A tracked carrier's 23 kg battery is pushed in by hand through a front hatch, over a flat steel floor, and then screwed down from below. We need something on each side to lead it in and stop it over its screw holes.

Measured from the middle of the seated pack:
- The pack is 290 wide, 280 long and 200 high, with 10 mm corner radii.
- The hatch frame's inner face is 145 ahead; its opening reaches 149 to each side.
- The hull walls are 191 to each side, and a bulkhead is 158 behind.
- The floor is 3 mm mild steel, part of a welded and painted hull.
- The screws are M8 in 9 mm holes.
- Users shove the pack home hard, and mud gets in.
- 300 a year, two per machine.

The job is to steer and stop, so one angle can do both. I laser it from 3 mm S235 and bend it once: a long leg beside the pack and a short one behind it. Welded along its lower edge to the floor, it needs no fasteners and is painted with the hull. The weld runs only along the outer sides, away from the pack: a bead inside would fill the 1 mm gap and hold the pack off its stop, and the screws have only 0.5 mm to spare in their holes. It is made before the bulkhead goes in, which leaves just 15 mm behind the short leg.

The long leg stands 1 mm off the pack, which slides even with some dirt; a nudge then lines up the screws. It ends 10 mm short of the hatch frame. The short leg reaches 41 mm in behind the pack, well past the rounded corner, and its face is exactly where the pack's back must stop. The bend's 3 mm inside radius stays clear of the pack's 10 mm corner.

A height of 15 mm is enough to guide a flat-sided box. The strip is the same either way up, so one piece serves both sides.

The model, in FreeCAD:

```python
"""Battery guide, as it stands on the right. x runs across from the pack's middle and y forward, with the pack's middle at y = BATTERY_Y; z = 0 is at half the guide's height."""

import math
import FreeCAD as App
import Part
from FreeCAD import Vector

SKIN_T = 3
FRONT_Y = 985
BATTERY_Y = 840
BATTERY = (290, 280, 200)
GUIDE_H = 15
GUIDE_PLAY = 1


def make_battery_guide():  # one on each side: they lead the pack in and stop it over its screw holes
    x, back = BATTERY[0] / 2 + GUIDE_PLAY + SKIN_T, BATTERY_Y - BATTERY[1] / 2 - SKIN_T
    left, front, z = x - 45, FRONT_Y - 10, -GUIDE_H / 2

    # the section of a folded sheet, bent to an inside radius of SKIN_T
    r_in, r_out = SKIN_T, 2 * SKIN_T
    cx, cy = x - r_out, back + r_out
    k = math.sqrt(0.5)

    p1 = Vector(left, back, z)
    p2 = Vector(cx, back, z)
    outer_mid = Vector(cx + r_out * k, cy - r_out * k, z)
    p3 = Vector(x, cy, z)
    p4 = Vector(x, front, z)
    p5 = Vector(x - SKIN_T, front, z)
    p6 = Vector(x - SKIN_T, cy, z)
    inner_mid = Vector(cx + r_in * k, cy - r_in * k, z)
    p7 = Vector(cx, back + SKIN_T, z)
    p8 = Vector(left, back + SKIN_T, z)

    section = Part.Wire([
        Part.LineSegment(p1, p2).toShape(),
        Part.Arc(p2, outer_mid, p3).toShape(),
        Part.LineSegment(p3, p4).toShape(),
        Part.LineSegment(p4, p5).toShape(),
        Part.LineSegment(p5, p6).toShape(),
        Part.Arc(p6, inner_mid, p7).toShape(),
        Part.LineSegment(p7, p8).toShape(),
        Part.LineSegment(p8, p1).toShape(),
    ])
    return Part.Face(section).extrude(Vector(0, 0, GUIDE_H))


result = make_battery_guide()
Part.show(result)
```
